A wheel hub motor sits on a fixed 20 mm axle with two flats 17 mm apart. This part holds the axle down in the open slot of a swinging carrier, against a motor torque of 21 N m. Measure from the middle of the clamped length, x along the axle toward the wheel and y forward. The upper flat is level, 10.5 mm wide, and stands 0.5 mm above the carrier's top, which is 40 mm in x and 60 mm in y. That top has M6 threads, 15 mm deep, at x ±9, y ±20. The turning hub begins at x = 23.

The part also ends the wheel's drop: it must land on a polyurethane buffer of 15 mm diameter at x = -12, y = 50, whose top lies 12.5 mm below the flat. Wet floors are possible. 2,000 are needed a year.

The torque tries to rock the axle on its flat, so the clamp needs at least 21 N m / 5.3 mm = 4 kN. Four M6 screws of class 8.8 at 10 N m give about 8.3 kN each, 33 kN in all.

That clamp force sets the thickness. The cap bridges the flat, and each pair of screws bends it over the flat's edge: 16.7 kN × 14.7 mm on a section 38 × 12 mm gives 270 MPa. S355 holds that; a 10 mm plate would reach 390 MPa and yield. The 0.5 mm gap beside the flat stays open, so all the force goes into the axle.

One flat piece does both jobs. It runs from y = -30 to a nose at y = 58, which covers the buffer lengthways. At 38 mm wide it stays 4 mm clear of the hub. The outline is laser-cut with 3 mm corners, the 6.6 mm holes are drilled, and the cap is tumbled and zinc plated.

The part in build123d (millimetres):

```python
"""Axle cap."""

import math
from build123d import *

CLEAR = {3: 3.4, 4: 4.5, 5: 5.5, 6: 6.6}
CARRIER_W = 40
CLAMP_L = 60
AXLE_CAP_T, AXLE_CAP_NOSE, CLAMP_PITCH = 12, 58, (18, 40)


def oblong(x0, x1, y0, y1, radius=0):
    return [(x0, y0, radius), (x1, y0, radius), (x1, y1, radius), (x0, y1, radius)]


def grid(pitch, at=(0, 0)):
    return [(at[0] + i * pitch[0] / 2, at[1] + j * pitch[1] / 2) for i in (1, -1) for j in (1, -1)]


def outline(corners, grow=0.0):
    """A face through corners (x, y, radius), offset outward by grow."""
    points = [Vector(c[0], c[1]) for c in corners]
    hand = math.copysign(1, sum(a.cross(b).Z for a, b in zip(points, points[1:] + points[:1])))
    bends = []
    for k, corner in enumerate(corners):
        come, go = (points[k] - points[k - 1]).normalized(), (points[(k + 1) % len(points)] - points[k]).normalized()
        turn = math.atan2(come.cross(go).Z, come.dot(go))
        tip = points[k] + Vector(come.Y + go.Y, -come.X - go.X) * (hand * grow / (1 + come.dot(go)))
        radius = max(corner[2] + grow * hand * math.copysign(1, turn), 0.3) if len(corner) > 2 and corner[2] else 0
        leg = radius * math.tan(abs(turn) / 2)
        bends.append((tip - come * leg, tip + (go - come).normalized() * (radius / math.cos(turn / 2) - radius), tip + go * leg) if radius else (tip,))
    edges = []
    for before, bend in zip(bends[-1:] + bends, bends):
        edges.append(Edge.make_line(before[-1], bend[0]))
        if len(bend) == 3:
            edges.append(Edge.make_three_point_arc(*bend))
    return Face(Wire(edges))


with BuildPart() as cap:
    with BuildSketch():
        add(outline(oblong(1 - CARRIER_W / 2, CARRIER_W / 2 - 1, -CLAMP_L / 2, AXLE_CAP_NOSE, 3)))
        with Locations(*grid(CLAMP_PITCH)):
            Circle(CLEAR[6] / 2, mode=Mode.SUBTRACT)
    extrude(amount=AXLE_CAP_T)

result = cap.part
```
